In a hand blender this part ties the motor to the housing and to the nose plate that carries the blending wand. Measured from the motor's front face, the motor has a 17.5 mm boss and two M4 holes 29 mm apart; the two halves of the housing close round the part in a groove 50.4 mm across that reaches 3 mm below that face, with a 4 mm key in each half ending 23.3 mm from the axis. At its screws, the nose plate's upper face lies 11.5 mm below the motor's, with four 2.9 x 9.5 mm screws through 2.5 mm of plate, on a 19 mm radius, at 45 degrees to the M4 holes. It takes 0.4 N m of motor torque, 4 N m of twist when the wand is locked or freed, and 9.7 N m of bending when someone leans on the wand; 150,000 a year, beside live parts.

The bending governs the screws. In the worst direction one screw of the four pulls with 9,660 / 38 = 254 N. Over 4.7 mm of full 2.9 mm thread that shears the plastic at about 6 MPa, so glass-filled nylon will do. It is a flame-retardant grade, for the live parts, and is injection moulded.

The piece is a disc 50 mm across and 3 mm thick, which fills the groove and is trapped when the housing closes. Two keyways 4.3 mm wide pass the motor's torque and the wand's twist to the housing. The twist is the greater: it puts 4,000 / 48.3 = 83 N on each key, or 16 MPa over the 1.7 x 3 mm that bears, which the disc and the housing's PC-ABS both stand. A 17.6 mm hole centres the motor's boss, and two 4.5 mm holes take its screws.

Four posts, 8.5 mm long, reach down to the nose plate. They taper from 6.3 to 6 mm along the pull. Their pilot holes are blind, so the disc stays whole above them. The wand's twist pushes each post sideways with 4,000 / 76 = 53 N, which bends its root at about 19 MPa, well within glass-filled nylon.

The part in FreeCAD (millimetres):

```python
"""Motor mount."""

import math

import FreeCAD as App
import Part
from FreeCAD import Vector

SEAM_Z = 239
MOTOR_Z = 253
ROOM_R = 25.2
BOSS_D = 6
PILOT_D = 2.45
KEY_W, MOUNT_KEY_DEPTH = 4, 23.3  # the housing's keys: their width, and how far from the axis they end
MOTOR_BOSS_D = 17.5
MOTOR_PITCH = 29
MOUNT_T = 3
NOSE_T = 2.5
NOSE_SCREW_R = 19

post = MOTOR_Z - MOUNT_T - SEAM_Z - NOSE_T
bottom = Vector(0, 0, -MOUNT_T)
plate = Part.makeCylinder(ROOM_R - 0.2, MOUNT_T, bottom)
plate = plate.cut(Part.makeCylinder(MOTOR_BOSS_D / 2 + 0.05, MOUNT_T, bottom))
for x in (-MOTOR_PITCH / 2, MOTOR_PITCH / 2):
    plate = plate.cut(Part.makeCylinder(4.5 / 2, MOUNT_T, Vector(x, 0, -MOUNT_T)))

key_w = KEY_W + 0.3
key_l = 2 * (ROOM_R - MOUNT_KEY_DEPTH + 0.2)
for y in (-ROOM_R, ROOM_R):
    corner = Vector(-key_w / 2, y - key_l / 2, -MOUNT_T)
    plate = plate.cut(Part.makeBox(key_w, key_l, MOUNT_T, corner))

foot = Vector(0, 0, -MOUNT_T - post)
boss = Part.makeCone(BOSS_D / 2, BOSS_D / 2 + 0.15, post, foot)
pilot = Part.makeCone(PILOT_D / 2, PILOT_D / 2 - post / 100, post, foot)
screws = [
    Vector(NOSE_SCREW_R * math.cos(math.radians(a)), NOSE_SCREW_R * math.sin(math.radians(a)), 0)
    for a in (45, 135, 225, 315)
]

mount = plate.multiFuse([boss.translated(p) for p in screws])
for p in screws:
    mount = mount.cut(pilot.translated(p))

result = mount.removeSplitter()
Part.show(result)
```
